The rotating shell of an outer-rotor motor holds 30 arc magnets, 50 mm long and 3 mm thick, around a 110.6 mm stator with a 0.7 mm air gap, and carries their flux. Measured from its inboard rim, the magnets lie from 7 to 57 mm and the outboard cover seats at 66 mm; the inboard cover has a 118 mm spigot 2.5 mm long and the outboard one a 116 mm spigot 2 mm long, each with six M4 screws on a 125 mm circle, and both carry bearings that must run true to each other. It passes 40 N m to the outboard cover and 690 N sideways from the inboard one at up to 720 rpm, has to be balanced, works indoors, and 1,200 are needed a year.

Flux has to close through the shell, so it must be steel. S355 seamless tube comes close to size and wastes little metal.

Stator, gap and magnets add up to a 118 mm bore. The outside is 132 mm, which leaves a 7 mm wall. Half a magnet's flux, about 1.05 T over 6.2 mm, then gives 0.9 T in the wall, well below saturation. The M4 threads need the thickness more than the flux does.

Past the magnets the bore steps down to 116 mm. That 1 mm shoulder stops the magnets at the right depth, and the same bore centres the outboard cover. Both seats are H7 and can be turned from the open end in one chucking, so the two bearings share one axis.

Each rim has six M4 threads, 11.5 mm deep. Three radial M4 holes near each end, clear of magnets and rim screws, take balancing screws in two planes. The outside is powder coated against rust.

CAD program (CadQuery, mm):

```python
"""Rotor drum. z runs outboard along the axis, and the inboard rim lies at z = 24."""

import math
import cadquery as cq

STACK = 50
STACK_Z = 31
STACK_TO = STACK_Z + STACK  # the magnets stop on the shoulder here
DRUM_D, DRUM_BORE, DRUM_NECK, DRUM_FROM, DRUM_TO = 132, 118, 116, 24, 90
DRUM_SCREWS, DRUM_SCREW_Z = (60, 180, 300), (29, 85)  # radial balancing screws
RIM_CIRCLE = 62.5
RIM_SCREWS = 6
LEAD_IN = 0.5
PITCH = {2: 0.4, 3: 0.5, 4: 0.7, 5: 0.8, 6: 1, 8: 1.25, 10: 1.5, 12: 1.75, 20: 2.5}
TAP_DRILL = {2: 1.6, 3: 2.5, 4: 3.3, 5: 4.2, 6: 5, 8: 6.8, 10: 8.5, 12: 10.2}
UP, DOWN = (0, 0, 1), (0, 0, -1)


def spare_depth(d):
    """How far the tap drill goes on under a blind thread."""
    return math.ceil(2.5 * PITCH[d])


def spun(profile):
    """Revolves (radius, z) points about z."""
    return cq.Workplane("XZ").polyline(profile).close().revolve(360, (0, 0), (0, 1))


def blind_tap(d, depth):
    drill, drill_depth = TAP_DRILL[d], depth + spare_depth(d)
    return spun([(0, 0), (d / 2, 0), (d / 2, depth), (drill / 2, depth), (drill / 2, drill_depth), (0, drill_depth + 0.3 * drill)])


def drum_profile():
    bore, neck, outside, c = DRUM_BORE / 2, DRUM_NECK / 2, DRUM_D / 2, LEAD_IN
    return [(bore, DRUM_FROM + c), (bore + c, DRUM_FROM), (outside - c, DRUM_FROM), (outside, DRUM_FROM + c), (outside, DRUM_TO - c), (outside - c, DRUM_TO), (neck + c, DRUM_TO), (neck, DRUM_TO - c), (neck, STACK_TO), (bore, STACK_TO)]


def make_rotor_drum():
    drum = spun(drum_profile())

    rim_hole = blind_tap(4, 11.5).val()
    for z, way in ((DRUM_FROM, UP), (DRUM_TO, DOWN)):
        rim = cq.Workplane(cq.Plane(origin=(0, 0, z), xDir=(1, 0, 0), normal=way))
        drum = drum.cut(
            rim.polarArray(RIM_CIRCLE, 30, 360, RIM_SCREWS)
            .eachpoint(lambda loc: rim_hole.moved(loc), useLocalCoordinates=True)
        )

    for z in DRUM_SCREW_Z:
        side_hole = (
            cq.Workplane("YZ", origin=(DRUM_D / 2, 0, z))
            .circle(4 / 2)
            .extrude(-((DRUM_D - DRUM_NECK) / 2 + 0.1))
        )
        for a in DRUM_SCREWS:
            drum = drum.cut(side_hole.rotate((0, 0, 0), (0, 0, 1), a))
    return drum


result = make_rotor_drum()
```
